- Joins the lower end of a lift rod to its lever, after the robot's lift frame has been lowered into place with the rods already hanging. It goes in by hand from outside.
- Datum: the lever's outer face. The lever is 15 mm thick with a reamed 20 mm hole.
- Behind it hangs the rod, with a lined bush of 20 mm bore from 21.8 to 33.8 mm deep. The bush may hang slightly out of line.
- A fixed amplifier starts at 44 mm.
- On the outer face a 3 mm thick fork, with a 14.3 mm wide slot, is screwed to the lever and keeps the pin in.
- Worst load: 4.7 kN across the bush, in a hard stop with a raised rack.
- 4,000 a year; must come out again for repairs.

This pin has to find two holes by hand, so it is a slip fit: 19.98 mm in the 20 mm lever. Its far end tapers over 3 mm and leads itself into a bush that hangs a little off.

It reaches 39 mm deep. Full diameter ends at 36 mm, past the bush, and 5 mm remain to the amplifier. Bending at the lever's inner face is 4.7 kN × 12.8 mm = 60 N m, or 77 MPa in 42CrMo4.

Outside the lever a 14 mm neck, 3.3 mm wide, takes the fork. It holds the pin endways and lies clear of the bending. Beyond it a 4.7 mm long head gives fingers something to pull.

No diameter is larger than the journal, so it is turned in one chucking, hardened under the bush and ground.

The part in build123d (millimetres):

```python
"""Rod pin. Goes through the lever, whose outer face is at z = 0; its nose finds the eye of the hanging rod."""

from build123d import *

SHEET_T = 3
PIN_D = 20
ROD_PIN_L, ROD_PIN_GRIP, ROD_PIN_NOSE, SLIP_PLAY = 39, 8, 3, 0.02  # the lift rods' lower pins slip in last, and a keeper holds each
KEEPER_NECK = 14
KEEPER_PLAY = 0.3


def turned(profile):
    """Revolves (radius, z) points about z."""
    with BuildSketch(Plane.XZ) as section:
        Polygon(*profile, align=None)
    revolve(section.sketch, Axis.Z)


radius, groove = (PIN_D - SLIP_PLAY) / 2, SHEET_T + KEEPER_PLAY
with BuildPart() as pin:
    turned([(0, -ROD_PIN_L), (radius - ROD_PIN_NOSE / 2, -ROD_PIN_L), (radius, ROD_PIN_NOSE - ROD_PIN_L), (radius, 0), (KEEPER_NECK / 2, 0),
            (KEEPER_NECK / 2, groove), (radius, groove), (radius, ROD_PIN_GRIP), (0, ROD_PIN_GRIP)])

result = pin.part
```
